- Closes the outboard side of the gear case that drives a floor robot's right wheel, and holds the outer ends of two gear pins.
- Datum: wheel axle at the case's rim plane; positions as (rearward, up), depth positive outboard.
- Case cavity: joined circles of radius 18 at (0, 0), 16.2 at (−20.3, 7.4), 13.3 at (−38.5, 1.3) and 12.2 at (−50, 11); walls 2 mm.
- Pins: 2 mm, at the second and third centres, ending at depth +1.0. Their gears end at −1.3. Each pin loads the cover with up to 20 N sideways.
- Axle and output gear hub, 9.2 mm across, end at −3.9 and need an end stop.
- Screw posts for 2.2 mm screws: (−53, 31.5), (−19.5, −13.2), (16.3, 14.5).
- A 9 mm pivot tube passes the case's edge at (−55, −7).
- Room outboard: 4.2 mm, screw heads included.
- Grease inside, dust outside.
- 100,000 a year.

The cover is a bearing plate as much as a lid, so the pin holes come first. They are 2.1 mm, blind, and capped by 1 mm of plastic, so a pin can't walk out and grease can't follow it. A pin's 20 N over about 2 × 2 mm is 5 MPa, which ABS bears easily.

The plate is 1.4 mm thick. A spigot of the cavity's shape enters the case by 0.7 mm; it locates the cover and keeps the grease in. Short bosses round the pins reach to 0.2 mm from the gears. A 9 mm ring round the axle's line stops 0.3 mm short of the output gear's hub, so the gear can't creep off its axle. It doesn't set the end play: the wheel's hub meets the axle's bush after 0.2 mm, before the gear meets the ring.

Outside, the pin caps stand 2.2 mm beyond the rim and the 1.8 mm screw heads 3.2 mm, inside the 4.2 mm of room. A notch of 4.8 mm radius in the edge clears the pivot tube. All features point along one axis, so a plain two-part mould makes it.

CAD program (build123d, mm):

```python
"""Right gear cover, drawn as the left one and mirrored.

In the result x points rearward, y down and z outboard; the wheel's axle is at (8, -33) and the case's rim plane at z = 13.4.
"""

import math
from build123d import *

DRAFT = 0.6
SMALL_CLEAR = 2.5
AXLE = (8, 33)
CASE_WALL = 2
CASE_DEEP = 13.4
CASE_OVERALL = 14.8
PIVOT = (-47, 26)
PIVOT_D = 4
MOTOR_AT = (-42, 44)
WHEEL_STAGES = [(0.5, 10, 50), (0.6, 13, 51), (0.8, 12, 42)]  # module, pinion, wheel
SECOND_ANGLE = 160
GEAR_PIN = 2
PIN_LONG = 14
PIN_CAP = 1
PIN_DEPTH = 0.4
HIGH_PLANE = (7.6, 12.1)
AXLE_D = 6
AXLE_ENDS = (-17.5, 9.5)
SPRING_POST = (-45, 64.5)
CASE_EARS = [SPRING_POST, (-11.5, 19.8), (24.3, 47.5)]
EAR_R = 3


def polar(r, angle, centre=(0, 0)):
    return centre[0] + r * math.cos(math.radians(angle)), centre[1] + r * math.sin(math.radians(angle))


def bearing(a, b):
    return math.degrees(math.atan2(b[1] - a[1], b[0] - a[0]))


def centres(stage):
    return stage[0] * (stage[1] + stage[2]) / 2


SECOND_AT = polar(centres(WHEEL_STAGES[2]), SECOND_ANGLE, AXLE)
SPAN = math.dist(MOTOR_AT, SECOND_AT)
KNEE = math.degrees(math.acos((centres(WHEEL_STAGES[0]) ** 2 + SPAN**2 - centres(WHEEL_STAGES[1]) ** 2) / (2 * centres(WHEEL_STAGES[0]) * SPAN)))
FIRST_BEARING = bearing(MOTOR_AT, SECOND_AT) - KNEE
FIRST_AT = polar(centres(WHEEL_STAGES[0]), FIRST_BEARING, MOTOR_AT)
LOBES = [(MOTOR_AT, 12.2), (FIRST_AT, 13.3), (SECOND_AT, 16.2), (AXLE, 18)]  # inside radii of the gear case


def discs(d, *spots):
    with BuildSketch() as sketch:
        with Locations(*(spots or [(0, 0)])):
            Circle(d / 2)
    return sketch.sketch


def ring(d, bore, *spots):
    return discs(d, *spots) - discs(bore, *spots)


def bar(a, b, wide):
    with BuildSketch() as sketch:
        with Locations(((a[0] + b[0]) / 2, (a[1] + b[1]) / 2)):
            SlotCenterToCenter(math.dist(a, b), wide, rotation=bearing(a, b))
    return sketch.sketch


def prism(outlines, z0, z1, taper=DRAFT, on=Plane.XY):
    """Outlines at z0, extruded to z1 and drafted so that they shrink on the way."""
    base, solids = on.offset(z0), []
    for outline in outlines if isinstance(outlines, list) else [outlines]:
        for face in outline.faces():
            with BuildPart() as tool:
                extrude(base * face, z1 - z0, dir=on.z_dir)
                if taper:
                    draft([f for f in tool.faces() if abs(f.normal_at().dot(on.z_dir)) < 0.01], base, taper * math.copysign(1, z1 - z0))
            solids.append(tool.solid())
    return solids


def pad(outlines, z0, z1, taper=DRAFT, on=Plane.XY):
    add(prism(outlines, z0, z1, taper, on))


def pocket(outlines, z0, z1, taper=DRAFT, on=Plane.XY):
    add(prism(outlines, z0, z1, taper, on), mode=Mode.SUBTRACT)


def holes(d, spots, z0, z1, on=Plane.XY):
    """Short holes, on straight core pins."""
    pocket(discs(d, *spots), z0, z1, 0, on)


def lobes(by):
    return [discs(2 * (r + by), at) for at, r in LOBES]


def ears():
    return [bar(SPRING_POST, polar(8, bearing(SPRING_POST, MOTOR_AT), SPRING_POST), 2 * EAR_R + 2), discs(2 * EAR_R, *CASE_EARS[1:])]


def make_left_gear_cover():
    pins = [FIRST_AT, SECOND_AT]
    with BuildPart() as part:
        pad(lobes(CASE_WALL - 0.15) + ears(), CASE_DEEP, CASE_OVERALL, 0)
        pad(lobes(0), CASE_DEEP, CASE_DEEP - 0.7, 0)  # spigot
        pad(discs(GEAR_PIN + 3, *pins), CASE_DEEP, HIGH_PLANE[1] + 0.2, 0)
        pad(ring(AXLE_D + 3, AXLE_D, AXLE), CASE_DEEP, AXLE_ENDS[1] + 0.3, 0)  # end stop for the output gear
        pad(discs(GEAR_PIN + 3, *pins), CASE_OVERALL, PIN_DEPTH + PIN_LONG + 0.2 + PIN_CAP, 0)
        holes(GEAR_PIN + 0.1, pins, HIGH_PLANE[1], PIN_DEPTH + PIN_LONG + 0.2)
        holes(SMALL_CLEAR, CASE_EARS, CASE_DEEP, CASE_OVERALL)
        holes(PIVOT_D + 5.6, [PIVOT], CASE_DEEP - 1, CASE_OVERALL)
    return part.part


result = mirror(make_left_gear_cover(), Plane.XZ)
```
